Shaft of a 14.6 N m, 1,500 rpm servo motor. z is measured from the mounting face, positive into the motor.
- Pulley end: 22 h6, ending at z -57, with an M6 thread. Key 8 x 7 x 45, centred at z -33.5, where the belt pulls with 980 N. Peak torque 36.5 N m.
- Lip seal for 25 mm, z -4.5 to 2.5.
- Front bearing 6205, z 6 to 21, held both ways. Rear bearing 6204, z 122 to 136.
- Rotor core, z 31 to 115: bore 30 mm, +0.09/0, must not slip. A ring 4 mm thick at each end of it, bore 29.95 H7. All three go on from the rear and need a stop.
- Encoder hub from z 147: bore 9 mm, 6 mm deep, drawn on by a central M4 screw.
- 20,000 a year.

The diameters step down from one collar toward both ends, so every piece can go on from one end or the other. I turn it from C45, harden the seal's track and grind the seats between centres.

The collar, 35 mm across, ends at z 27 and stops the front ring and the core. A 31 mm shoulder stops the front bearing, and a circlip groove of 23.9 mm holds its other side. There the belt bends the shaft with 980 N x 39.5 mm, or 29 MPa, low for C45 even with the notch.

The core's seat is 30.04 mm, which grips the rings but not the largest core bore. A straight knurl rolled into its first 30 mm raises crests to about 30.2 mm and drives the core. The keyway is 7.97 mm wide, for a tight key, and 4 mm deep; it runs out at the shaft's end.

The model, in FreeCAD:

```python
"""Shaft."""

import FreeCAD as App
import Part
from FreeCAD import Vector

PITCH = {3: 0.5, 4: 0.7, 5: 0.8, 6: 1.0}
FRONT_BEARING, FRONT_BEARING_Z = (25, 52, 15), 6  # 6205
REAR_BEARING, REAR_BEARING_Z = (20, 47, 14), 122  # 6204
LAM_T, LAMS, STACK_Z = 0.5, 168, 31
STACK_L = LAM_T * LAMS
BALANCE_T = 4
SHAFT_D, SHAFT_OUT, SHAFT_STEP = 21.99, 57, 7  # 22 h6
FRONT_SEAT_D, REAR_SEAT_D, CORE_SEAT_D = 25.01, 20.01, 30.04  # k5, k5 and press fit
SHOULDER_D, COLLAR_D, COLLAR_L, REAR_SHOULDER_D, NECK_D = 31, 35, 3.5, 26, 14
STUB_D, STUB_Z, SHAFT_END = 8.98, 147, 153  # carries the encoder hub
CLIP_GROOVE_D = 23.9
CLIP_GROOVE_W = 1.3
KEY_H = 7
KEY_L = 45
KEYWAY_DEPTH = 4
KEY_Z = -33.5
KEYWAY_W = 7.97
NOSE_THREAD, NOSE_DRILL, TAIL_THREAD, TAIL_DRILL = 16, 20, 10, 13  # M6 in front, M4 behind


def turned(profile):
    """Revolves (radius, z) points about z."""
    points = [Vector(r, 0, z) for r, z in profile]
    face = Part.Face(Part.makePolygon(points + points[:1]))
    return face.revolve(Vector(0, 0, 0), Vector(0, 0, 1), 360)


def blind(d, z, depth, drilled, way=1):
    """Tapped blind hole along z: the thread at its major diameter, then the tap drill."""
    start, direction = Vector(0, 0, z), Vector(0, 0, way)
    return [Part.makeCylinder(d / 2, depth, start, direction),
            Part.makeCylinder((d - PITCH[d]) / 2, drilled, start, direction)]


BEARING_END = FRONT_BEARING_Z + FRONT_BEARING[2]
WAVE_Z = REAR_BEARING_Z + REAR_BEARING[2]


def shaft_profile():
    """(radius, z) from the driving end to the encoder end, with a lead-in at every seat."""
    core_end, collar = STACK_Z + STACK_L + BALANCE_T, STACK_Z - BALANCE_T
    a, b, c, d, e, f, g, h, i = (x / 2 for x in (SHAFT_D, FRONT_SEAT_D, SHOULDER_D, COLLAR_D, CORE_SEAT_D, REAR_SHOULDER_D, REAR_SEAT_D, NECK_D, STUB_D))
    return [(a - 0.8, -SHAFT_OUT), (a, 0.8 - SHAFT_OUT), (a, -SHAFT_STEP), (b - 0.6, -SHAFT_STEP), (b, 1.5 - SHAFT_STEP), (b, BEARING_END), (c, BEARING_END), (c, collar - COLLAR_L),
            (d, collar - COLLAR_L), (d, collar), (e, collar), (e, core_end), (e - 0.4, core_end + 1), (f, core_end + 1), (f, REAR_BEARING_Z), (g, REAR_BEARING_Z), (g, WAVE_Z),
            (g - 0.4, WAVE_Z + 1), (h, WAVE_Z + 1), (h, STUB_Z), (i, STUB_Z), (i, SHAFT_END - 0.5), (i - 0.5, SHAFT_END)]


floor, end = SHAFT_D / 2 - KEYWAY_DEPTH, KEY_Z + KEY_L / 2
shaft = turned([(0, -SHAFT_OUT), *shaft_profile(), (0, SHAFT_END)])

groove_r, groove_z = CLIP_GROOVE_D / 2, FRONT_BEARING_Z - CLIP_GROOVE_W
shaft = shaft.cut(turned([(groove_r, groove_z), (groove_r + 2, groove_z), (groove_r + 2, FRONT_BEARING_Z), (groove_r, FRONT_BEARING_Z)]))

for hole in blind(6, -SHAFT_OUT, NOSE_THREAD, NOSE_DRILL) + blind(4, SHAFT_END, TAIL_THREAD, TAIL_DRILL, -1):
    shaft = shaft.cut(hole)

# centres
shaft = shaft.cut(Part.makeCone(7.6 / 2, 5.3 / 2, 2, Vector(0, 0, -SHAFT_OUT), Vector(0, 0, 1)))
shaft = shaft.cut(Part.makeCone(5 / 2, 3.5 / 2, 1.3, Vector(0, 0, SHAFT_END), Vector(0, 0, -1)))

# keyway
r = KEYWAY_W / 2
p1 = Vector(-r, floor, end - r)
p2 = Vector(-r, floor, end - 2 * KEY_L)  # runs out at the shaft's end
p3 = Vector(r, floor, end - 2 * KEY_L)
p4 = Vector(r, floor, end - r)
keyway = Part.Wire([
    Part.LineSegment(p1, p2).toShape(),
    Part.LineSegment(p2, p3).toShape(),
    Part.LineSegment(p3, p4).toShape(),
    Part.Arc(p4, Vector(0, floor, end), p1).toShape(),
])
shaft = shaft.cut(Part.Face(keyway).extrude(Vector(0, KEY_H, 0)))

result = shaft.removeSplitter()
Part.show(result)
```
